The shell is the upper housing of a 1.2 kg window cleaning robot, which is lifted by its waist. X runs across, Y along and Z off the glass, from the robot's middle. It closes on a band at Z 28, 140 mm wide with round ends about Y ±72; eight 2.9 mm screws come from below at (±58.5, ±37.5) and (±21.9, ±126.2). A face cover is screwed on at (±24, ±33), Z 58, and at (0, 116) and (11, -115), Z 49. A 36 mm fan motor, a 70 x 21 mm water gauge at (-21.5, -79) and a lamp board under the +Y half pass through. So does a supply socket, 11 mm across at (0, -103), which hangs from the face down to Z 44.8. Two vent walls, 2.4 mm thick, stand at Z 58; their outer faces bow inward, on a 200 mm radius, to X ±31.2 at Y 0. Each has two 8 mm tabs, at Y ±20, that reach 2 mm further down. Mist leaves at Z 34.5 from (0, -72), 46° from -Y toward -X. A 4 mm rope passes (0, 131.5). Foam on the battery, at X -49.5 and Z 48.6, needs holding down. 60,000 a year, in damp air.

Nearly everything meets this piece from above or below, so I draw it as one open ABS moulding with 2 mm walls. The sides lean in by about 23°, which frees them from the mould.

A scoop across the waist, with its floor at Z 58, makes a grip on each side and carries the four middle face screws. Two wells reach down to Z 49 for the others. Openings in the deck let motor, gauge, socket and lamp board through. Four slots in the scoop's floor take the vent walls' tabs, and a low rib stands behind each wall.

The mist leaves sideways to the mould's pull. A hood covers the sprayer, and a slide forms its funnel, which opens outward from a 7 mm throat so that the spray doesn't wet the wall.

Eight bosses inside take the screws from below. Two ribs end at Z 47.7 and squeeze the battery's foam by 0.9 mm. The rope gets a 5.5 mm hole in a notch at the upper end.

CAD program (CadQuery, mm):

```python
"""Shell."""

from math import atan2, cos, degrees, hypot, radians, sin, sqrt, tan
import cadquery as cq

WALL = 2.0
DRAFT = 1.0
SLIGHT_DRAFT = 0.6
BOSS_D = 6.0
PILOT_D = 2.3
CLEAR_D = 3.2
PAD_Y = 74.5
PADS = [(0, PAD_Y), (0, -PAD_Y)]
END_Y = 72.0
CHASSIS_R = 69.0
SHELL_Z = 28.0
BAND_R = 70.0
RIM_R, LEDGE_Z, CREASE_R, CREASE_Z = 68.8, 35.8, 56.6, 53.5
SHELL_OUTSIDE = [(RIM_R, SHELL_Z), (67, 35.3), (64, LEDGE_Z), (CREASE_R, CREASE_Z), (38, 80)]
SHELL_INSIDE = [(RIM_R - WALL, SHELL_Z), (65.4, 33.5), (62.6, 34), (54.8, 52.6), (35.6, 80)]
GRIP_Y, GRIP_Z, GRIP_FLAT, GRIP_RAMP, GRIP_BLEND = 52.5, 58.0, 42.0, 22, 4.0
EYE_Y, EYE_D, EYE_NOTCH = 131.5, 5.5, 9.0  # for a 4 mm safety rope
EYE_FLOOR = LEDGE_Z - 0.6
NOZZLE_ANGLE, NOZZLE_Z, NOZZLE_BOSS_D, NOZZLE_MOUTH, NOZZLE_D = 46, 34.5, 21.0, 10.0, 7.0
HOOD_FROM, HOOD_TOP_R, FUNNEL = 50.0, 65.5, (62.0, 66.0, 70.5)  # from the lower end's centre: the funnel's root, throat and lip
HOOD_FOOT_R, HOOD_TOP, HOOD_BLEND = BAND_R - 0.3, NOZZLE_Z + NOZZLE_BOSS_D / 2 + 1, 1.5
FACE_Z = 82.4
CROWN_R = 115.0
FLANK_R = 190.0
CROWN_ANGLE = 22.5
SKIRT = 4.4
DECK_HOLE_R, DECK_HOLE_Y, FAN_WELL, PANEL_WELL = 42.0, 39.5, 26.0, 30.0  # openings under the face
SLOT_Z = 59.5
VENT_X, VENT_R = 31.2, 200.0
VENT_T, VENT_TABS, VENT_TAB_W, VENT_RIB_Y = 2.4, (-20, 20), 8.0, 36.0
GAUGE, GAUGE_L, GAUGE_W = (-21.5, -79.0), 70.0, 20.5
BATTERY_X = -49.5
BATTERY_Z = 21.6
BATTERY = (16.0, 62.0, 24.0)
FOAM_GAP = 2.1
BATTERY_RIBS = (-15, 15)
TOWER_R = 58.5
SHELL_SCREWS = [(i * x, j * y) for x, y in [(TOWER_R, 37.5), (TOWER_R * sin(radians(22)), END_Y + TOWER_R * cos(radians(22)))]
                for i in (-1, 1) for j in (-1, 1)]
DECK_SCREWS = [(x, y) for x in (-24, 24) for y in (-33, 33)]
WELL_SCREWS, WELL_Z = [(0, 116), (11, -115)], 49.0
NOZZLE = cq.Plane(origin=(0, -END_Y, NOZZLE_Z),
                  xDir=(cos(radians(NOZZLE_ANGLE)), -sin(radians(NOZZLE_ANGLE)), 0),
                  normal=(-sin(radians(NOZZLE_ANGLE)), -cos(radians(NOZZLE_ANGLE)), 0))


def peg(places, d, z0, z1, draft=DRAFT):
    """Pins or holes, d across at z0 and narrowing toward z1."""
    return cq.Workplane("XY", origin=(0, 0, z0)).pushPoints(places).circle(d / 2).extrude(z1 - z0, taper=draft)


def hole(places, d, z0, z1):
    return peg(places, d, z0, z1, 0)


def pilots(places, d, z0, z1):
    """Drafted holes for tapping screws."""
    return peg(places, d + 0.05, z0, z1, SLIGHT_DRAFT)


def prism(outline, z0, z1, draft=DRAFT):
    """An outline at z0, extruded to z1 and narrowing on the way."""
    return cq.Workplane("XY", origin=(0, 0, z0)).placeSketch(outline).extrude(z1 - z0, taper=draft)


def rectangle(x0, x1, y0, y1, radius=0.0):
    sketch = cq.Sketch().push([((x0 + x1) / 2, (y0 + y1) / 2)]).rect(abs(x1 - x0), abs(y1 - y0)).reset()
    if radius:
        sketch = sketch.vertices().fillet(radius).reset()
    return sketch


def oblong(at, length, width, angle=90):
    return cq.Sketch().push([at]).slot(length - width, width, angle).reset()


def link(a, b, width):
    """An oblong between two centres."""
    (xa, ya), (xb, yb) = a, b
    return oblong(((xa + xb) / 2, (ya + yb) / 2), hypot(xb - xa, yb - ya) + width, width, degrees(atan2(yb - ya, xb - xa)))


def oval(rows, centres=END_Y):
    """A body with round ends through rows of (half width, height)."""
    wires = [cq.Workplane("XY", origin=(0, 0, z)).slot2D(2 * (centres + r), 2 * r, 90).val() for r, z in rows]
    return cq.Workplane(obj=cq.Solid.makeLoft(wires, True))


def face_height(y, depth=0.0):
    """Height of the face at y, or of the surface that lies depth under it."""
    turn, y = radians(CROWN_ANGLE), abs(y)
    if y <= (CROWN_R - depth) * sin(turn):
        return FACE_Z - CROWN_R + sqrt((CROWN_R - depth) ** 2 - y ** 2)
    span = CROWN_R + FLANK_R
    return FACE_Z - CROWN_R + span * cos(turn) - sqrt((FLANK_R + depth) ** 2 - (span * sin(turn) - y) ** 2)


def under_face(depth):
    """All that lies more than depth under the face."""
    knee, end = (CROWN_R - depth) * sin(radians(CROWN_ANGLE)), 180
    spot = lambda y: (y, face_height(y, depth))
    return (
        cq.Workplane("YZ")
        .moveTo(*spot(-end))
        .threePointArc(spot(-(end + knee) / 2), spot(-knee))
        .threePointArc(spot(0), spot(knee))
        .threePointArc(spot((knee + end) / 2), spot(end))
        .lineTo(end, -20)
        .lineTo(-end, -20)
        .close()
        .extrude(120, both=True)
    )


def grip(grown):
    """The scoop across the waist that forms both grips, grown by a wall's thickness."""
    floor, run, fall = GRIP_Z - grown, CREASE_R - GRIP_FLAT, GRIP_Z - CREASE_Z
    radius = (run ** 2 + fall ** 2) / (2 * fall) - grown
    spot = lambda side, a: (side * (GRIP_FLAT + radius * sin(radians(a))), floor - radius * (1 - cos(radians(a))))
    reach = lambda z: GRIP_Y + grown / cos(radians(GRIP_RAMP)) + (z - GRIP_Z) * tan(radians(GRIP_RAMP))
    ramps = (
        cq.Workplane("YZ")
        .polyline([(-reach(40), 40), (reach(40), 40), (reach(90), 90), (-reach(90), 90)])
        .close()
        .extrude(80, both=True)
    )
    return (
        cq.Workplane("XZ")
        .moveTo(*spot(-1, 50))
        .threePointArc(spot(-1, 25), spot(-1, 0))
        .lineTo(*spot(1, 0))
        .threePointArc(spot(1, 25), spot(1, 50))
        .lineTo(75, spot(1, 50)[1])
        .lineTo(75, 90)
        .lineTo(-75, 90)
        .lineTo(-75, spot(1, 50)[1])
        .close()
        .extrude(80, both=True)
        .intersect(ramps)
        .edges()
        .filter(lambda e: abs(e.Center().y) > 40 and abs(e.Center().x) < 60 and e.Center().z < GRIP_Z + 1)
        .fillet(GRIP_BLEND + grown)
    )


def nozzle_hood(inset):
    """The bulge in the rim that covers the sprayer."""
    radius = NOZZLE_BOSS_D / 2 - inset
    foot, side = radius + 0.25, (radius * cos(radians(2)), radius * sin(radians(2)))
    hood = (
        cq.Workplane(NOZZLE)
        .workplane(offset=HOOD_FROM)
        .moveTo(*side)
        .threePointArc((0, radius), (-side[0], side[1]))
        .lineTo(-foot, SHELL_Z - NOZZLE_Z)
        .lineTo(foot, SHELL_Z - NOZZLE_Z)
        .close()
        .extrude(25)
        .intersect(oval([(HOOD_FOOT_R - inset, SHELL_Z), (HOOD_TOP_R - inset, HOOD_TOP)]))
    )
    if not inset:
        distance = lambda point: NOZZLE.toLocalCoords(point).z
        hood = (
            hood.edges()
            .filter(lambda e: e.Center().z > SHELL_Z + 1 and min(distance(e.startPoint()), distance(e.endPoint())) > 60)
            .fillet(HOOD_BLEND)
        )
    return hood


def nozzle_mouth(reach):
    """The funnel through the hood, carried on outward to reach."""
    throat, lip, (root_at, throat_at, lip_at) = NOZZLE_D / 2, NOZZLE_MOUTH / 2 + 1, FUNNEL
    profile = [(0, root_at), (throat - 0.1, root_at), (throat, throat_at), (lip, lip_at), (lip + (reach - lip_at) * tan(radians(DRAFT)), reach), (0, reach)]
    funnel = cq.Workplane("XZ").polyline(profile).close().revolve(360, (0, 0), (0, 1))
    return cq.Workplane(obj=funnel.val().moved(NOZZLE.location))


def shell_room():
    return (
        oval(SHELL_INSIDE)
        .union(nozzle_hood(WALL))
        .intersect(under_face(SKIRT + WALL))
        .cut(grip(WALL))
        .cut(prism(link((0, EYE_Y), (0, EYE_Y + 20), EYE_NOTCH + 2 * WALL), FACE_Z - 20, EYE_FLOOR - WALL))
        .cut(peg(WELL_SCREWS, BOSS_D + 2 * WALL + 0.2, WELL_Z + 10, WELL_Z - WALL))
    )


def deck_openings():
    """The openings under the face's lobes, with a lug left for each well."""
    low, high = WELL_Z + 2, FACE_Z - 8
    openings = (
        peg(PADS, 2 * DECK_HOLE_R, high, low)
        .cut(prism(rectangle(-50, 50, -DECK_HOLE_Y, DECK_HOLE_Y), low, high))
        .union(prism(oblong(GAUGE, GAUGE_L + 3, GAUGE_W + 3), high, low))
        .union(prism(rectangle(-PANEL_WELL, PANEL_WELL, DECK_HOLE_Y - 1, PAD_Y, 3), high, low))
    )
    for x, y in WELL_SCREWS:
        openings = openings.cut(prism(link((x, y), (1.2 * x, 1.2 * y), BOSS_D + 2 * WALL + 3), low, high))
    return openings


def vent_arc(outer, inner, y0, y1):
    """A strip on the +X side, between two distances behind the vent wall's face."""
    return (
        cq.Sketch()
        .push([(VENT_X + VENT_R, 0)])
        .circle(VENT_R + inner)
        .circle(VENT_R + outer, mode="s")
        .reset()
        .push([(35, (y0 + y1) / 2)])
        .rect(70, y1 - y0, mode="i")
        .reset()
    )


def shell_bosses(room):
    """Screw bosses, and two ribs that hold the battery down."""
    bosses = peg(SHELL_SCREWS, BOSS_D - 0.2, SHELL_Z, GRIP_Z, -SLIGHT_DRAFT)
    for y in BATTERY_RIBS:
        bosses = bosses.union(
            prism(rectangle(-CHASSIS_R, BATTERY_X + 7, y - 0.7, y + 0.7), GRIP_Z, BATTERY_Z + BATTERY[2] + FOAM_GAP, SLIGHT_DRAFT)
        )
    return bosses.intersect(room)


body, hood, room = oval(SHELL_OUTSIDE), nozzle_hood(0), shell_room()


def hood_foot(edge):
    """Whether an edge lies where the hood meets the body, above the rim."""
    middle = edge.positionAt(0.5)
    point = cq.Vertex.makeVertex(*middle.toTuple())
    return middle.z > SHELL_Z + 0.1 and all(point.distance(part.val()) < 0.005 for part in (body, hood))


shell = (
    body.union(hood)
    .edges()
    .filter(hood_foot)
    .fillet(HOOD_BLEND)
    .intersect(under_face(SKIRT))
    .cut(grip(0))
    .cut(prism(link((0, EYE_Y), (0, EYE_Y + 20), EYE_NOTCH), FACE_Z - 20, EYE_FLOOR))
    .cut(room)
    .union(shell_bosses(room))
    .cut(hole([(0, EYE_Y)], EYE_D, LEDGE_Z, SHELL_Z))
    .cut(nozzle_mouth(75))
)
# Openings for the fan motor, the lamp board, the water gauge and the supply socket
shell = (
    shell.cut(prism(rectangle(-FAN_WELL, FAN_WELL, -FAN_WELL, FAN_WELL, 8), GRIP_Z + 1, GRIP_Z - WALL - 1))
    .cut(deck_openings())
)
# Fixings of the face and the vent walls
shell = (
    shell.cut(peg(WELL_SCREWS, BOSS_D + 0.6, WELL_Z + 10, WELL_Z))
    .cut(hole(WELL_SCREWS, CLEAR_D, WELL_Z, WELL_Z - WALL))
    .cut(hole(DECK_SCREWS, CLEAR_D, GRIP_Z, GRIP_Z - WALL))
)
rib = prism(vent_arc(VENT_T + 0.15, VENT_T + 1.55, -VENT_RIB_Y, VENT_RIB_Y), GRIP_Z, SLOT_Z, 0)
for turn in (0, 180):
    shell = shell.union(rib.rotate((0, 0, 0), (0, 0, 1), turn))
for y in VENT_TABS:
    slot = prism(vent_arc(-0.15, VENT_T + 0.15, y - VENT_TAB_W / 2 - 0.2, y + VENT_TAB_W / 2 + 0.2), GRIP_Z, GRIP_Z - WALL, 0)
    for turn in (0, 180):
        shell = shell.cut(slot.rotate((0, 0, 0), (0, 0, 1), turn))
shell = shell.cut(pilots(SHELL_SCREWS, PILOT_D, SHELL_Z, SHELL_Z + 14))

result = shell
```
